A comb of 232 x 35 mm, seen from above, stands in a wire cassette that swings about a 15 mm post. Five hoops hold each cassette together, 7,200 a year. Measured from the post's axis, a hoop must go round the comb and two mesh panels, whose upright wires reach 24.5 mm either side of the centre plane, and be joined to post and panels. The panels' cross wires lie outside these, 40 mm apart in height, and the hoop sits between two of them. Twelve posts stand on a 469 mm radius in a drum of 500 mm radius, and all cassettes swing together, 60° to either side. There a fixed edge, 116 mm from the post, stops the hoops. Comb and cassette then press with about 765 N, spread over five hoops and centred 130 mm from the post. Honey and hot water wet it.

Rod bent on a wire bender suits 7,200 a year without a special tool: 6 mm stainless 304, one open loop, with every bend at 16 mm radius.

The sides run 27.5 mm from the centre plane, so they touch the mesh for welding, and the far end is at 251 mm. Both ends come in at 45° and lie against the post, where a torch can reach them.

At full swing one cassette's end would overlap its neighbour's hoop by about 5 mm. So one side of the loop lies 8 mm high and the other 8 mm low. Neighbours always meet high to low and pass, and the hoop still fits between the cross wires.

Beyond the stop, about 85 N acts at 65 mm. That is 5.5 N m, or 130 MPa if both sides share it evenly; 5 mm rod would see 225 MPa. The end hoops carry more than their share, so the rod must be bright drawn, 400 MPa or more, not annealed.

The part in OpenSCAD (millimetres):

```openscad
// Cassette hoop.

$fn = 96;

POCKET_L = 251;
POCKET_W = 43;
MESH_D = 3;
HOOP_D = 6;
HOOP_BEND = 16;
HOOP_RISE = 8;
POST_D = 15;
HOOP_Y = POCKET_W / 2 + MESH_D + HOOP_D / 2;
TAIL = (POST_D + HOOP_D) / 2 * sqrt(2);  // the hoop's ends cross the post at 45 degrees
TAIL_Y = 5;
HOOP_HALF = [[TAIL_Y - TAIL, TAIL_Y], [HOOP_Y - TAIL, HOOP_Y], [POCKET_L, HOOP_Y]];
HOOP_PATH = [
    for (side = [1, -1], i = [0 : 2])
        let (p = HOOP_HALF[side > 0 ? i : 2 - i])
            [p.x, side * p.y, side * p.y * HOOP_RISE / HOOP_Y]
];

function unit(v) = v / norm(v);

// Stations [centre, outward direction] round the bend at corner b, n being the path's normal
function bend_stations(a, b, c, bend, n) =
    let (
        u = unit(b - a),
        turn = acos(u * unit(c - b)),
        out = cross(u, n),
        centre = b - u * bend * tan(turn / 2) - out * bend,
        steps = ceil($fn * turn / 360)
    )
    [
        for (i = [0 : steps])
            let (t = turn * i / steps, o = out * cos(t) + u * sin(t))
                [centre + bend * o, o]
    ];

// Round rod along a flat path whose corners all turn the same way
module rod(points, d, bend) {
    last = len(points) - 1;
    n = unit(cross(points[1] - points[0], points[2] - points[1]));
    stations = [
        [points[0], cross(unit(points[1] - points[0]), n)],
        for (i = [1 : last - 1])
            each bend_stations(points[i - 1], points[i], points[i + 1], bend, n),
        [points[last], cross(unit(points[last] - points[last - 1]), n)]
    ];
    rings = len(stations);

    polyhedron(
        points = [
            for (s = stations, i = [0 : $fn - 1])
                let (a = 360 * i / $fn)
                    s[0] + d / 2 * (s[1] * cos(a) + n * sin(a))
        ],
        faces = [
            [for (i = [$fn - 1 : -1 : 0]) i],
            for (k = [0 : rings - 2], i = [0 : $fn - 1])
                let (j = (i + 1) % $fn)
                    [k * $fn + i, k * $fn + j, (k + 1) * $fn + j, (k + 1) * $fn + i],
            [for (i = [0 : $fn - 1]) (rings - 1) * $fn + i]
        ],
        convexity = 4
    );
}

rod(HOOP_PATH, d = HOOP_D, bend = HOOP_BEND);
```
